Between the head and the foot of a pool cleaner lies an open gap in which a corner or ladder could lodge, and a springy bumper with three rollers must close it. From the floor under the disc's axis, with travel toward −x, its upper end enters a 5.3 × 10.3 mm hole at (−375, 347) and its lower end a 5.3 × 8.3 mm slot at (−81, 43), both 10 mm deep and slanted at 45°; the upper hole opens into the head, which is under suction, and must be covered; the rollers are of soft TPU, 26 mm across, 22.6 mm long and 11.2 mm in bore, slip on over the end and give way over low obstacles, and must turn clear of disc fins that reach 225 mm radius and 24 mm height. The ends hold without tools, cannot be swapped and come out by hand, in pool water. The volume is 20,000 a year.

HDPE bends often without cracking, so the strap is one moulded band, 5 × 10 mm and about 550 mm long. It is made in its bowed shape and lies flat in the mould.

Each end is split and carries barbs 0.75 mm high, which spring out behind the hole. Their ramps let a firm pull draw them out again. The lower end is 8 mm wide and the upper 10 mm, so the upper one cannot enter the slot. Collars set the depth, and the upper one covers its hole.

The strap keeps its full section through every roller, so none weakens it. Each roller turns on two round lands, 10.7 mm across, which leave 0.5 mm in the bore. Low stops, 13 mm over their tips, keep it in place with 0.5 mm of end play.

The rollers sit 66 to 67 mm apart, and the middle one passes 4 to 5 mm above the fins. A sagging strap uses up part of that.

The model, in FreeCAD:

```python
"""Bumper strap."""

import math
import FreeCAD as App
import Part
from FreeCAD import Vector

WALL = 2.5
DRAFT = 1.0
CORE_DRAFT = 0.6
LEAN = 45
AXIS_Z = 35
HOLDER_X = -52
HOLDER_STATIONS = (47.5, 63)
HEAD_STATION = 486
STRAP_T, STRAP_W, STRAP_ROUND = 5, 10, 1.5
CLIP_X, TAB_W = -45, 8  # the narrow tab alone fits the lower slot, so that the strap goes on one way
CLIP_SEAT = 10
CLIP_NOSE = 4.5
CLIP_BARB = 0.75
CLIP_SLOT = (1.4, 2.6)
CLIP_COLLAR = (7.4, 13, 2)
ROLLERS = (((-286, 72), -45), ((-227, 41), -12), ((-161, 40), 20))  # centre x, z and heading; the strap is drawn clear of the fins, without its sag
STRAP_BOW = (((-363, 287), -83), ((-319, 118), -66))
STRAP_BENDS = (8, 550, 80, 55, 30, 35)
ROLLER_LENGTH = 22.6
ROLLER_BORE, ROLLER_PLAY, LAND_Z, LAND_W = 11.2, 0.5, 7.5, 2
STOP_GRIP, STOP_W, STOP_T = 0.9, 3, 2


def tan(degrees):
    return math.tan(math.radians(degrees))


def sin(degrees):
    return math.sin(math.radians(degrees))


def cos(degrees):
    return math.cos(math.radians(degrees))


def polar(point, length, angle):
    return point[0] + length * cos(angle), point[1] + length * sin(angle)


def along(offset, station):
    """x, z of a place beside the middle line of the cleaner's two tubes, which lean at 45° toward -x; station counts up them from the disc's axis."""
    return polar(polar((0, AXIS_Z), station, 180 - LEAN), offset, 90 - LEAN)


def meet(p, a, q, b):
    """Where the line through p with heading a crosses that through q with heading b."""
    return polar(p, ((q[0] - p[0]) * sin(b) - (q[1] - p[1]) * cos(b)) / sin(b - a), a)


def space(point, y=0.0):
    return Vector(point[0], y, point[1])


def pose(point, turn=0):
    """A placement at x, z, turned about y."""
    return App.Placement(space(point), App.Rotation(Vector(0, 1, 0), turn))


TUBES = pose((0, AXIS_Z), LEAN - 90)


def polygon(corners):
    return Part.makePolygon([*corners, corners[0]])


def inset(corners, distance):
    """The corners of a convex outline, moved inward."""
    moved = []
    for p, q, r in zip(corners[-1:] + corners[:-1], corners, corners[1:] + corners[:1]):
        u, v = (q - p).normalize(), (r - q).normalize()
        moved.append(q + (v - u) * (distance / u.cross(v).Length))
    return moved


def drafted(points, y0, y1, draft):
    """A convex side outline drawn out from y0 to y1, where it is narrowest."""
    near = [space(p, y0) for p in points]
    far = [p + Vector(0, y1 - y0, 0) for p in inset(near, abs(y1 - y0) * tan(draft))]
    return Part.makeLoft([polygon(near), polygon(far)], True, True)


def rib(points, half, draft=DRAFT):
    """A side outline drawn out to both sides of the middle plane, with draft."""
    return drafted(points, 0, half, draft).fuse(drafted(points, 0, -half, draft))


def window(points, half):
    """An opening through both sides of the middle plane, where it is narrowest; points give its outline at half."""
    return drafted(points, half, 0, DRAFT).fuse(drafted(points, -half, 0, DRAFT))


def oblong(x0, x1, y0, y1):
    return [(x0, y0), (x1, y0), (x1, y1), (x0, y1)]


def both_sides(points):
    """The closed outline of which points give the +y half."""
    return [*points, *[(p[0], -p[1]) for p in reversed(points)]]


def roller_place(centre, heading):
    """z runs along the strap."""
    return pose(centre, 90 - heading)


def strap_section(half):
    """The band's section, thickest on the mould's parting."""
    t = STRAP_T / 2
    y = half - STRAP_ROUND
    x = t - y * tan(2 * DRAFT) - STRAP_ROUND / cos(2 * DRAFT)
    corner = [polar((x, y), STRAP_ROUND, angle) for angle in (2 * DRAFT, 45 + DRAFT, 90)]
    edges = []
    for side in (1, -1):
        edges.append(Part.LineSegment(Vector(-x, side * half, 0), Vector(x, side * half, 0)).toShape())
        for face in (1, -1):
            a, m, b = [Vector(face * p[0], side * p[1], 0) for p in corner]
            edges.append(Part.LineSegment(Vector(face * t, 0, 0), a).toShape())
            edges.append(Part.Arc(a, m, b).toShape())
    return Part.Wire(Part.sortEdges(edges)[0])


start, end = along(CLIP_X, HEAD_STATION + CLIP_SEAT + 1), along(HOLDER_X, HOLDER_STATIONS[1] + 1)
straights = [(start, -LEAN), *STRAP_BOW, *ROLLERS, (end, -LEAN)]
path = []
here = start
for (p, a), (q, b), radius in zip(straights, straights[1:], STRAP_BENDS):
    corner, run = meet(p, a, q, b), radius * tan(abs(b - a) / 2)
    bend = polar(corner, -run, a)
    middle = polar(bend, 2 * radius * sin(abs(b - a) / 4), a + (b - a) / 4)
    path.append(Part.LineSegment(space(here), space(bend)).toShape())
    here = polar(corner, run, b)
    path.append(Part.Arc(space(bend), space(middle), space(here)).toShape())
path.append(Part.LineSegment(space(here), space(end)).toShape())

t, w, bore = STRAP_T / 2, STRAP_W / 2, ROLLER_BORE / 2
clip, tab = TUBES * pose((CLIP_X, HEAD_STATION)), TUBES * pose((HOLDER_X, HOLDER_STATIONS[1]), 180)

# The strap keeps its section through each roller, which turns on two round lands between low stops that it is pushed over
seat = []
land = bore - ROLLER_PLAY / 2
for z in (LAND_Z, -LAND_Z):
    seat.append(Part.makeCone(t - 1, land, LAND_W / 2, Vector(0, 0, z - LAND_W)))
    seat.append(Part.makeCylinder(land, LAND_W, Vector(0, 0, z - LAND_W / 2)))
    seat.append(Part.makeCone(land, t - 1, LAND_W / 2, Vector(0, 0, z + LAND_W / 2)))
end, top = (ROLLER_LENGTH + ROLLER_PLAY) / 2, bore + STOP_GRIP
stop = [(end - STOP_GRIP, w - 1), (end + STOP_GRIP / 2, top), (end + STOP_W / 2, top), (end + STOP_W + STOP_GRIP, w - 1)]
for side in (1, -1):
    profile = polygon([Vector(-STOP_T / 2, y, side * z) for z, y in both_sides(stop)])
    seat.append(Part.Face(profile).extrude(Vector(STOP_T, 0, 0)))

section = strap_section(w).transformed((clip * pose((0, CLIP_SEAT + 1))).toMatrix())
strap = Part.Wire(path).makePipeShell([section], True, False)
parts = [shape.transformed(roller_place(*roller).toMatrix()) for roller in ROLLERS for shape in seat]
tongue = Part.Face(strap_section(TAB_W / 2)).extrude(Vector(0, 0, CLIP_SEAT + 2))
parts.append(tongue.transformed((tab * pose((0, -1))).toMatrix()))

# Each end is split and barbed, with a ramp by which a hand pulls it out. Suction draws the upper collar onto its hole in the head.
hook, tip = CLIP_SEAT + 0.5, CLIP_SEAT + CLIP_NOSE
barbs = both_sides([(CLIP_SEAT - 0.1, t - 0.2), (hook, t + CLIP_BARB), (hook + 0.6, t + CLIP_BARB), (tip, t - 0.3)])
slot = both_sides([(WALL, CLIP_SLOT[0] / 2), (tip + 1, CLIP_SLOT[1] / 2)])
slots = []
for place, half, collar in ((clip, w, CLIP_COLLAR[1] / 2), (tab, TAB_W / 2, TAB_W / 2)):
    matrix = place.toMatrix()
    parts.append(rib([(y, z) for z, y in barbs], half, CORE_DRAFT).transformed(matrix))
    parts.append(rib(oblong(-CLIP_COLLAR[0] / 2, CLIP_COLLAR[0] / 2, -CLIP_COLLAR[2], 0), collar).transformed(matrix))
    slots.append(window([(y, z) for z, y in slot], w + 1).transformed(matrix))

strap = strap.fuse(parts).removeSplitter()
for opening in slots:
    strap = strap.cut(opening)

result = strap.removeSplitter()
Part.show(result)
```
